Behind the crockery in a sideboard, the tail of a slatted shutter runs up and down, and this panel keeps plates away from it. Measured from the case front and the bay's floor, it stands in a floor groove 5 mm deep and 4.5 wide that begins 355 back, and lies against the rear of a beech cleat, also at 355, between heights 350 and 365, and of a 6 mm false top just above that; the bay is 573 mm wide, and the shutter's canvas passes as near as 364. A stack of plates may push it with 20 N, it must come off from the rear for service, and 300 a year are needed.

There are 9 mm between the cleat and the moving canvas, so the panel must be thin and nothing may stand out behind it. Plywood of 4 mm leaves 5 mm. A push of 20 N at mid-height, spread over some 300 mm of width, bends it by about 2 mm if the face grain runs upright, which still clears the canvas. Across the grain, three-ply this thin has a modulus of only some 1000 N/mm², and the same sum gives 12 mm, so the grain must not lie level.

It is a plain rectangle, 572 × 376 mm, sawn from sheet with the face grain along the 376 mm, and lacquered. The lower edge drops into the floor groove and needs no fixing. The upper edge covers the end of the false top and closes the gap there.

Three countersunk screws at the cleat's mid-height, one in the middle and two 240 mm to either side, hold it. With the sideboard's own back off, these screws out and the shutter closed, the panel lifts from its groove and comes away to the rear.

The part in CadQuery (millimetres):

```python
"""False back. It keeps the contents away from the shutter's tail; its rear face lies on z = 0.

y is the height above the room's floor; the bay's floor lies at y = 328."""

import cadquery as cq

WIDTH = 1200
UNDERSIDE = 313
BOARD = 15  # top, bottom and shelf, teak-veneered plywood
UPRIGHT = 18  # ends and divider, the same
PLY = 4  # drawer bottoms and false back
FLOOR = UNDERSIDE + BOARD
INSIDE = WIDTH / 2 - UPRIGHT
BAY = INSIDE - UPRIGHT / 2
BUFFER_H = 3
CLEAR = 3.2
SINK = 6.2
RAIL_GAP = 1
BEAD_Z = 9
BEAD_H = 22
STROKE = 330
RAIL_Z = FLOOR + RAIL_GAP
FALSE_BACK_GROOVE = 5
FALSE_TOP_T = 6
FALSE_TOP_Z = RAIL_Z + BEAD_Z + BEAD_H + STROKE + BUFFER_H
LOOSE_L = BAY - 1
CLEAT_H = 15
CLEAT_SCREW_X = (-240, 0, 240)
CLEAT_Z = FALSE_TOP_Z - CLEAT_H / 2

CLEAT_SCREWS = [(x, 0) for x in CLEAT_SCREW_X]

low, high = FLOOR - FALSE_BACK_GROOVE, FALSE_TOP_Z + FALSE_TOP_T
rear = cq.Plane(origin=(0, CLEAT_Z, 0), xDir=(1, 0, 0), normal=(0, 0, -1))

result = (
    cq.Workplane("XY", origin=(-LOOSE_L / 2, low, 0))
    .box(LOOSE_L, high - low, PLY, centered=False)
    .copyWorkplane(cq.Workplane(rear))
    .pushPoints(CLEAT_SCREWS)
    .cskHole(CLEAR, SINK, 90)
)
```
